Each of a drone's six arms is held between two hub plates by a pair of clamp halves. Design one half, such that two of the same piece, one turned over about the arm, make the pair.

Measure x along the arm from the hub's centre, and z up from its axis. The arm is an aluminium tube, eight-sided, 35 mm across flats with a 1.8 mm wall and a flat on top, starting at x = 84. It has a 5 mm hole in its top and bottom flats at x = 94. The 2.5 mm plates have their inner faces at z = ±20 and end between x = 132 and 135. They offer holes for M3 screws at x = 94 and 126, y = ±23. A 10 mm hose bush enters from below at x = 110. Outside the plates, close the covers' 44.4 mm round opening, at x = 139 to 146.

Worst load: 114 N upward on the arm at x = 702. The next arms are 60° round. Volume: 36,000 halves a year.

About the clamp's middle, the load makes 114 × 0.592 = 67 N m. The plates' mid-planes are 42.5 mm apart, so up to 1.6 kN must pass along the split from one half to the other. Screws in clearance holes would slip, so each half has two 4 mm holes for spring pins across the split, at 0.8 kN a pin.

At this volume I die-cast it in A380. Each half stops 0.3 mm short of the axis, so the pair closes on the tube and not on itself. One ear is tapped M3 and the other has a clear hole, which lets the same casting serve above and below. A rib on each side of the ear carries the screw's pull over the tube.

A tapered peg enters the tube's 5 mm hole and sets its place along the arm. A round opening lets the hose bush through, and a 44 mm collar fills the covers' opening. The plates' M3 threads are 9.5 mm deep, in bosses that stand the full height.

The part in FreeCAD (millimetres):

```python
"""Root clamp. One half; a pair grips an inner arm between the hub plates, each pinned and screwed to the other."""

import math
import FreeCAD as App
import Part
from FreeCAD import Vector

PLATE_GAP = 40
CLAMP_FROM, CLAMP_TO = 84, 148
CLAMP_BOLT_X, CLAMP_BOLT_Y = (94, 126), 23
CLAMP_PEG_X, CLAMP_EAR_X, CLAMP_EAR_H = 94, 110, 10
CLAMP_EAR_R, EAR_RIB_OFFSET, EAR_RIB_Y = 4.5, 4.7, 25  # a rib on each side of a clamp screw's ear carries its pull over the tube
KEY_D, KEY_L = 4, 10  # two spring pins across each clamp's split pass the arm's moment from plate to plate
COLLAR_D, COLLAR_FROM = 44, 137
SPLIT = 0.3  # each half of a split clamp stops this short of its tube's axis
HOSE_ENTRY_X, HOSE_BUSH_D = 110, 9.5  # each hose rises into its arm through the root clamp
INNER_AF = 35
INNER_WALL = 1.8
Z = Vector(0, 0, 1)


def sin(angle):
    return math.sin(math.radians(angle))


def cos(angle):
    return math.cos(math.radians(angle))


def tan(angle):
    return math.tan(math.radians(angle))


def polar(r, angle):
    return (r * cos(angle), r * sin(angle))


def ring_of(r, count, first=0):
    return [polar(r, first + 360 * k / count) for k in range(count)]


def octagon(across):
    return ring_of(across / 2 / cos(22.5), 8, 22.5)


def outline(points):
    """A face of one polygon."""
    return Part.Face(Part.makePolygon(points + points[:1]))


def along_x(profile, x, length):
    """Extrudes (y, z) points along x."""
    return outline([Vector(x, y, z) for y, z in profile]).extrude(Vector(length, 0, 0))


def turned_x(profile):
    """Revolves (x, r) points about x."""
    return outline([Vector(x, r, 0) for x, r in profile]).revolve(Vector(0, 0, 0), Vector(1, 0, 0), 360)


def block(x0, x1, y, height, taper, z=0):
    """A block from x0 to x1 and from -y to y; its four sides lean in by the taper."""
    inset = height * tan(taper)
    wedge = Part.makeWedge(x0, 0, -y, -y + inset, x0 + inset, x1, height, y, y - inset, x1 - inset)
    wedge.rotate(Vector(0, 0, 0), Vector(1, 0, 0), 90)
    wedge.translate(Vector(0, 0, z))
    return wedge


def pin(at, along, d, length, draft=0):
    """A round boss or hole from a point; it narrows by its draft."""
    r = d / 2
    if draft:
        return Part.makeCone(r, r - length * tan(draft), length, Vector(at), along)
    return Part.makeCylinder(r, length, Vector(at), along)


CLAMP_BOLTS = [(x, y) for x in CLAMP_BOLT_X for y in (-CLAMP_BOLT_Y, CLAMP_BOLT_Y)]
CLAMP_TAPS = [((x, y, PLATE_GAP / 2), Vector(0, 0, -1), 3, 9.5) for x, y in CLAMP_BOLTS] + [((CLAMP_EAR_X, -CLAMP_BOLT_Y, SPLIT), Z, 3, CLAMP_EAR_H + 1.5)]
CLAMP_KEYS = [((x, y, SPLIT), Z, KEY_D, KEY_L / 2) for x, y in CLAMP_BOLTS[:2]]
CLAMP_RIBS = [(x, CLAMP_BOLT_Y) for x in CLAMP_BOLT_X] + [(CLAMP_EAR_X + side * EAR_RIB_OFFSET, EAR_RIB_Y) for side in (-1, 1)]
CLAMP_BORE = along_x([(-INNER_AF / 2 - 0.5, 0), (INNER_AF / 2 + 0.5, 0), *octagon(INNER_AF)[:4]], CLAMP_FROM - 5, CLAMP_TO)
drilled = True

grip, height = INNER_AF / 2, PLATE_GAP / 2
clamp = along_x([(-height - 0.5, 0), (height + 0.5, 0), *octagon(PLATE_GAP)[:4]], CLAMP_FROM, COLLAR_FROM + 2 - CLAMP_FROM)
parts = [turned_x([(COLLAR_FROM, 0), (CLAMP_TO, 0), (CLAMP_TO, COLLAR_D / 2), (COLLAR_FROM + 0.6, COLLAR_D / 2)])]
for x, y in CLAMP_BOLTS:
    parts.append(pin((x, y, 0), Z, 7.6, height, 1.5))
for y in (-CLAMP_BOLT_Y, CLAMP_BOLT_Y):
    parts.append(pin((CLAMP_EAR_X, y, 0), Z, 2 * CLAMP_EAR_R, CLAMP_EAR_H, 2))
# joins the ears to the body; its sides end inside the ribs
parts.append(block(CLAMP_EAR_X - CLAMP_EAR_R + 0.5, CLAMP_EAR_X + CLAMP_EAR_R - 0.5, CLAMP_BOLT_Y, CLAMP_EAR_H, 2))
for x, y in CLAMP_RIBS:
    parts.append(block(x - 1.7, x + 1.7, y, height, 1.5))  # rib
clamp = clamp.multiFuse(parts).removeSplitter()
clamp = clamp.common(block(CLAMP_FROM, CLAMP_TO, 30, 25, 1.5, SPLIT))
clamp = clamp.cut(CLAMP_BORE)
clamp = clamp.fuse(pin((CLAMP_PEG_X, 0, grip), Vector(0, 0, -1), 4.9, INNER_WALL, 5))  # locates the tube

holes = [
    pin((CLAMP_EAR_X, CLAMP_BOLT_Y, 0), Z, 4.2, CLAMP_EAR_H, 2),
    pin((HOSE_ENTRY_X, 0, grip), Z, HOSE_BUSH_D + 1.5, height - grip, 5),
]
if drilled:
    for at, along, d, depth in CLAMP_TAPS + CLAMP_KEYS:
        holes.append(pin(at, along, d, depth))
    for at, along, d, depth in CLAMP_KEYS:
        holes.append(pin(Vector(at) + along * depth, along, d, 1.15, 59))
    for at, along, d, depth in CLAMP_TAPS[:-1]:
        holes.append(pin(at, along, 2.5, depth + 0.6 * d))
        holes.append(pin(Vector(at) + along * (depth + 0.6 * d), along, 2.5, 0.7, 59))
for hole in holes:
    clamp = clamp.cut(hole)

result = clamp.removeSplitter()
Part.show(result)
```
